- Closes the underside of a gripper's electronics room against dust and splashes, and carries heat away from the board.
- Datum: centre of the body's lower face, z up into the body.
- Body: 72 mm round with flats at x = ±30.45; bore 56.8 mm, 8 mm deep. Four M2.5 threads lie 32.3 mm from the axis at 55°, 125°, 235° and 305°.
- Two 3 mm dowels stand 5 mm out of the body at the same radius, at 75° and 285°. They must still reach 3 mm into the mounting flange, which bears flat against this part.
- Two ears of the flange, 36 mm wide, stand up beside this part and the body. Their inner faces are at x = ±30.5, and this part must slide in between them.
- Circuit board: underside at z = 3.9. Plugs and leads hang down to z = 1.9, within 24.7 mm of the axis.
- Heat leaves the board at x = 11.5, y = 0.5 through a soft pad 10 × 8 × 4 mm, to be squeezed by about a quarter.

The dowels leave exactly 2 mm for the plate between body and flange. Between bore and flats the joint is only 2 mm wide, too narrow for a face seal, so the seal goes on a spigot that enters the bore.

The spigot is 56.7 mm across and 2.8 mm high. Its groove has a 55.2 mm root, which leaves 0.8 mm for a 1 mm O-ring: 20% squeeze. The screws lie outside this ring and can't leak into the room.

A 50 mm recess clears plugs and leads. Its floor is 2.9 mm below the board, which squeezes the 4 mm pad by 27.5%.

Turned and milled 6061-T6 conducts the heat onward to the flange. The screws are countersunk 1.4 mm deep, so the underside stays flat. The dowel holes are 3.2 mm and only clear the dowels; centring is left to the flange. The part is anodised.

The model, in build123d:

```python
"""Cap. Origin: the middle of the underside."""

import math
from build123d import *

LEAD = 0.3  # lead-in of the spigot
CLEAR = {2.5: 2.9, 3: 3.4, 4: 4.5, 6: 6.6}
SINK = {2.5: 5.7, 3: 6.8, 6: 14.5}
BODY_R = 36
EAR_X = 30.5
EAR_PLAY = 0.05
CAP_T, CAP_EDGE = 2, 0.25
CAP_SPIGOT_D, CAP_SPIGOT_H = 56.7, 2.8
CAP_RECESS_D, CAP_FLOOR = 50, 3
GROOVE_D, GROOVE_W, GROOVE_UP = 55.2, 1.3, 1.4
CAP_SCREW_R, CAP_SCREW_ANGLES = 32.3, (55, 125, 235, 305)
FOOT_DOWEL_ANGLES = (75, 285)
CAP_DOWEL_HOLE_D = 3.2
FLAT_BLEND = 3
FLAT_X = EAR_X - EAR_PLAY


def turned(u, v, angle):
    """The point (u, v), turned about the origin by an angle in degrees."""
    c, s = math.cos(math.radians(angle)), math.sin(math.radians(angle))
    return (u * c - v * s, u * s + v * c)


def on_circle(radius, angles):
    return [turned(radius, 0, a) for a in angles]


CAP_SCREWS = on_circle(CAP_SCREW_R, CAP_SCREW_ANGLES)
FOOT_DOWELS = on_circle(CAP_SCREW_R, FOOT_DOWEL_ANGLES)


def lathe(*points):
    """A solid of revolution about z from its (radius, z) corners."""
    with BuildPart() as solid:
        with BuildSketch(Plane.XZ):
            Polygon(*points, align=None)
        revolve(axis=Axis.Z)
    return solid.part


def sunk(d, head, depth):
    """A hole with a 90 degree countersink."""
    return lathe((0, 0), (head / 2, 0), (d / 2, (d - head) / 2), (d / 2, -depth), (0, -depth))


def plain(d, depth):
    return lathe((0, 0), (d / 2, 0), (d / 2, -depth), (0, -depth))


def from_above(points, z):
    return [Location((x, y, z)) for x, y in points]


def from_below(points, z):
    return [Location((x, y, z), (180, 0, 0)) for x, y in points]


def flatted_circle(radius, width, corner):
    with BuildSketch() as outline:
        Circle(radius)
        Rectangle(width, 3 * radius, mode=Mode.INTERSECT)
        fillet([v for v in outline.vertices() if abs(abs(v.X) - width / 2) < 1e-4], corner)
    return outline.sketch


def foot_outline():
    """The section of body and cap between the ears."""
    return flatted_circle(BODY_R, 2 * FLAT_X, FLAT_BLEND)


r, root, top = CAP_SPIGOT_D / 2, GROOVE_D / 2, CAP_T + CAP_SPIGOT_H
low, high = CAP_T + GROOVE_UP - GROOVE_W / 2, CAP_T + GROOVE_UP + GROOVE_W / 2
with BuildPart() as cap:
    extrude(foot_outline(), amount=CAP_T)
    chamfer(cap.edges().group_by(Axis.Z)[0], CAP_EDGE)  # the seam to the flange
    add(lathe((0, CAP_T), (r, CAP_T), (r, low), (root, low), (root, high), (r, high), (r, top - LEAD), (r - LEAD, top),
              (CAP_RECESS_D / 2, top), (CAP_RECESS_D / 2, CAP_FLOOR), (0, CAP_FLOOR)))  # spigot with its O-ring groove
    with Locations(*from_below(CAP_SCREWS, 0)):
        add(sunk(CLEAR[2.5], SINK[2.5], CAP_T), mode=Mode.SUBTRACT)
    with Locations(*from_above(FOOT_DOWELS, CAP_T)):
        add(plain(CAP_DOWEL_HOLE_D, CAP_T), mode=Mode.SUBTRACT)

result = cap.part
```
